A sheet-steel feed hopper, 210 mm wide across its end walls, has to be bolted down on a trough and taken off again for repair. At the foot of each end wall it needs a ledge that rests on a 2 mm rubber gasket and takes two M5 bolts from the trough below. These stand 11 mm out from the wall and 70 mm to each side of its middle. Full hopper and feed put 100 N on each end, and the joint must keep rain out. 50 a year.

A plain strip does this job. It is laser-cut from 1.9 mm DC01 sheet, the same kind of steel as the wall it is welded to, and needs no bend.

The strip is 210 mm long, the full width of the wall, so the gasket is pressed from corner to corner. It stands out 20 mm. With the bolts 11 mm from the wall, an M5 nut clears the weld and 6 mm remains from the hole to the outer edge.

The 100 N acts at the wall, at most 11 mm from the bolt line. That bends the strip with 1.1 N m; its section modulus is 210 × 1.9² / 6 = 126 mm³, so the stress is about 9 MPa.

The holes are 5.5 mm, which takes up some error after welding. The two outer corners are rounded to 3 mm, since hands work round them.

CAD program (build123d, mm):

```python
"""Hopper flange. The origin is the middle of the hopper's foot; the end wall's outer face lies at x = -106, and the strip stands out from it toward -x."""

from build123d import *

AFT = (1, 0, 0)
UP = (0, 0, 1)


def corners(dx, dy):
    return [(x, y) for x in (-dx, dx) for y in (-dy, dy)]


CLEAR = {3: 3.4, 4: 4.5, 5: 5.5, 6: 6.6, 8: 9}  # ISO 273, medium
GAUGE_14 = 1.9
HOPPER_L = 212
HOPPER_W = 210
FLANGE_L, FLANGE_T, FLANGE_SCREWS = 20, GAUGE_14, corners(HOPPER_L / 2 + 11, 70)


def block(size, origin=(0, 0, 0), radius=0, mode=Mode.ADD):
    """A box that stands on origin, with its upright edges rounded."""
    with BuildSketch(Plane(origin, x_dir=AFT, z_dir=UP)) as plan:
        RectangleRounded(size[0], size[1], radius) if radius else Rectangle(size[0], size[1])
    extrude(plan.sketch, size[2], mode=mode)


root = HOPPER_L / 2
thickness = FLANGE_T

tip = HOPPER_L / 2 + FLANGE_L
with BuildPart() as strip:
    block((tip - root, HOPPER_W, thickness), (-(root + tip) / 2, 0, 0))
    fillet(strip.edges().filter_by(Axis.Z).group_by(Axis.X)[0], 3)
    with Locations([(x, y, thickness) for x, y in FLANGE_SCREWS[:2]]):
        Hole(CLEAR[5] / 2)

result = strip.part
```
